Under each motor of a spraying drone is a chamber with the speed controller, closed from below by a cover. Mist and wash water must not get in through the joint.

From the motor's axis: the chamber's rim is a ring, 63 mm inside and 67.4 mm outside. A lamp box, 36.4 mm wide with a 1.9 mm wall at the rim, sticks out to 44.7 mm on one side and is open toward the cover as well. The cover is 67.3 mm round, with a tongue 36.3 mm wide that reaches 44.65 mm out. Four round bosses stand up from it on a 27 mm radius, each 6.6 mm across. They set the gap between cover and rim at 1.4 mm.

The cover is thin and held only at the bosses, so it must not be bent by what you put in the gap. It will be opened for repairs. 18,000 a year.

A solid rubber seal would push hard enough to bow a thin cover between its four screws. Closed-cell foam seals at a low force, so I take 2 mm sheet; in a 1.4 mm gap it is squeezed by 30%. It is cut on a steel-rule die, which costs little and follows any outline.

The outside copies the cover, disc and tongue together, so nothing sticks out for the hose to catch.

The bore is 60.8 mm. The bosses reach 27 + 3.3 = 30.3 mm from the axis, and the bore's edge is at 30.4 mm, so they centre the gasket while the cover is offered up. It still lies about 2 mm wide on the round rim. Under the lamp box I leave the foam whole instead of cutting a second window; a frame as narrow as the box's wall would be floppy to handle.

CAD program (CadQuery, mm):

```python
"""Pod gasket."""

import cadquery as cq

POD_D = 68
POD_GASKET_T, POD_GASKET_BORE = 2, 60.8  # the cover's four bosses centre the gasket and set its squeeze
LAMP_END = 45
LAMP_W = 37

lamp = (
    cq.Workplane("XY")
    .center((20 + LAMP_END) / 2, 0)
    .rect(LAMP_END - 20 - 2 * 0.35, LAMP_W - 2 * 0.35)
    .extrude(POD_GASKET_T)
    .edges("|Z")
    .fillet(4)
)

gasket = (
    cq.Workplane("XY")
    .circle((POD_D - 0.7) / 2)
    .extrude(POD_GASKET_T)
    .union(lamp)
    .cut(cq.Workplane("XY").circle(POD_GASKET_BORE / 2).extrude(POD_GASKET_T))
)

result = gasket
```
